Two of these lock a gripper link to its 5.98 mm drive shaft, one in each leg, and together pass 5 N m in both directions without play. Taking the shaft's axis as zero, the link's eye has a radius of 6.5 mm, with an M4 thread on the near side. The shaft has a 2.5 mm cross hole, which opens at both ends into a 90 degree cone starting 2.2 mm from the axis, so that the shaft fits either way round. A 2.5 mm hole continues into the eye's far wall and ends at 5.6 mm. Nothing may stand out of the eye, and a fitter must be able to undo the joint from the near side. Splashes occur; make 2,400 a year.

An ordinary set screw pressing on the shaft would rely on friction and slip under 2.5 N m. I make the screw a cross pin as well.

Its front is a 2.48 mm pin that passes through the shaft and ends 4.8 mm beyond the axis, in the far wall. It stops 0.8 mm short of the hole's end, so the 90 degree cone behind it seats first. The cone takes out the play that the pin's clearance would leave.

Torque puts 2,500 / 6 = 420 N on the pin at the shaft's surface, and 420 / (π × 2.48² / 4) = 87 MPa in shear. Bending is harder on it. The shaft's far cone lets go of the pin 2.2 mm from the axis, and the far wall's hold on it is centred at 3.9 mm, so 420 × 1.7 = 710 N mm bends it, and 710 / (π × 2.48³ / 32) = 470 MPa. Annealed 420 stainless yields at about 345 MPa, so the screw is hardened to 48 HRC, where it yields above 1,200 MPa. Hardened, it carries the load and resists splashes.

The M4 thread runs from the cone to 6.2 mm, which keeps the top just inside the round eye. A 2 mm hexagon socket is broached there, over a drilled chip room. The rest is turned.

The part in CadQuery (millimetres):

```python
"""Link screw."""

import math
import cadquery as cq

LEAD_IN = 0.3
SOCKET_PLAY = 0.06  # across a hexagon socket's flats
PIVOT_PLAY = 0.02
SET_SCREW_D, SET_SCREW_TOP, SET_SCREW_SEAT, SET_SCREW_TIP = 4, 6.2, 2.2, -4.8  # its places are measured from the shaft's axis
SET_SCREW_AF = 2
SET_SCREW_SOCKET = 1.8
SET_SCREW_DRILL = 2.2
CROSS_PIN_D = 2.5


def revolved(points):
    """A body of revolution about z, from (radius, z) corners."""
    return cq.Workplane("XZ").polyline(points).close().revolve(360, (0, 0, 0), (0, 1, 0))


def blind_hole(d, depth, point=140):
    """The room of a hole from z = 0 down, with the drill's point."""
    r = d / 2
    return revolved([(0, 0), (r, 0), (r, -depth), (0, -depth - r / math.tan(math.radians(point / 2)))])


def link_screw_profile():
    """From the pin's tip to the top; z = 0 is the shaft's axis."""
    pin, r, edge = (CROSS_PIN_D - PIVOT_PLAY) / 2, SET_SCREW_D / 2, LEAD_IN / 2
    seat = lambda radius: (radius, SET_SCREW_SEAT + radius - CROSS_PIN_D / 2)
    return [(pin - edge, SET_SCREW_TIP), (pin, SET_SCREW_TIP + edge), seat(pin), seat(r), (r, SET_SCREW_TOP - edge), (r - edge, SET_SCREW_TOP)]


part = revolved([(0, SET_SCREW_TIP), *link_screw_profile(), (0, SET_SCREW_TOP)])
top = SET_SCREW_TOP
across = SET_SCREW_AF
depth = SET_SCREW_SOCKET
drill = SET_SCREW_DRILL

socket = (
    cq.Workplane("XY", origin=(0, 0, top))
    .polygon(6, (across + SOCKET_PLAY) / math.cos(math.radians(30)))
    .extrude(-depth)
)

result = part.cut(blind_hole(across, drill).translate((0, 0, top))).cut(socket)
```
